Four uprights join the three trays of a tool cart, one at each corner. The buyer bolts them on, so a wrongly placed one should show itself at once. Two corners mirror the other two; a single shape for all is wanted, 80,000 a year.

Measure from the corner where a tray's outer wall faces would meet, z up from the bottom tray's underside.

- Tray walls are at least 81 mm high, from z = 0, 322 and 644. They stop 1.2 mm short of the corner.
- M6 screws at z = 25, 373 and 695: 21.8 mm from the corner along the long side, 18.8 mm along the end.
- The lower trays' rims start 35.8 mm from the corner; the top tray's rim passes over at z = 726.
- At two corners a handle foot, 25 mm wide, lies on the end face. It shares the screw at z = 695 and has another at z = 575. Each can pull 125 N.
- About 190 N comes down each upright, and a lean on the handle adds 250 N at its two. Oily, damp air.

An angle wraps the corner and clamps both walls. I take 1.2 mm S235 strip, punched, roll-formed to 33 × 33 mm, cut to 726 mm and powder coated. The flanges end 4 mm short of the lower rims, and the top end stays 3 mm under the upper one. The 1.2 mm inside radius fits the gap that the walls leave.

Mirrored corners can share one part if it is the same from both ends. The end holes are therefore 28 mm from each end, and the middle screw's slot, 13 mm above mid-height, gets a twin 13 mm below. The handle's second hole is repeated too, 148 mm from each end.

From the outer corner the rows lie at 23 and 20 mm. That 3 mm difference exceeds the play of M6 in 7 mm holes, so a post the wrong way round won't take its screws. The middle slots are 10 mm long and allow 2 mm of height adjustment each way.

The handle's pull on the thin flange needs a test.

The part in OpenSCAD (millimetres):

```openscad
// Post. Stands on z = 0 with its outer corner on the z axis, its side flange along +x and its end flange along +y.
// The bottom tray's underside is at z = 3 here, and the trays' corner at x = y = 1.2.

$fn = 96;

UPPER_HOLE_Z = 51; // screw holes over each tray's own underside: in the upper trays,
LOWER_HOLE_Z = 25; // in the bottom tray
POST_L = 726;
POST_W = 33;
POST_T = 1.2; // sheet
POST_R = 1.2; // inside bend radius
HOLE_D = 7; // for M6: a hole at each end, and a pair of slots at mid height
HOLE_END = 28;
SLOT_L = 10;
SIDE_ROW = 23; // from the corner; they differ, so that a post turned the wrong way doesn't take the trays' screws
END_ROW = 20;
ARM_PITCH = 120; // from the handle foot's upper screw down to its second; the longer, the lighter the pull on the thin flange
SLOT_PITCH = UPPER_HOLE_Z - LOWER_HOLE_Z;
eps = 0.01;

module profile() {
    bend = POST_R + POST_T;
    step = 360 / $fn;
    polygon(concat(
        [for (a = [180 : step : 270]) [bend + bend * cos(a), bend + bend * sin(a)]],
        [[POST_W, 0], [POST_W, POST_T]],
        [for (a = [270 : -step : 180]) [bend + POST_R * cos(a), bend + POST_R * sin(a)]],
        [[POST_T, POST_W], [0, POST_W]]
    ));
}

module pair(pitch) {
    for (side = [-1, 1])
        translate([0, side * pitch / 2])
            children();
}

module holes() {
    pair(POST_L - 2 * HOLE_END)
        circle(d = HOLE_D);
}

module slots() {
    pair(SLOT_PITCH)
        hull()
            pair(SLOT_L - HOLE_D)
                circle(d = HOLE_D);
}

// for the handle's second screw, at both ends
module arm_holes() {
    pair(POST_L - 2 * (HOLE_END + ARM_PITCH))
        circle(d = HOLE_D);
}

module post() {
    difference() {
        linear_extrude(height = POST_L)
            profile();

        // side flange
        translate([SIDE_ROW, POST_T + eps, POST_L / 2])
            rotate([90, 0, 0])
                linear_extrude(height = POST_T + 2 * eps) {
                    holes();
                    slots();
                }

        // end flange
        translate([-eps, END_ROW, POST_L / 2])
            rotate([90, 0, 90])
                linear_extrude(height = POST_T + 2 * eps) {
                    holes();
                    slots();
                    arm_holes();
                }
    }
}

post();
```
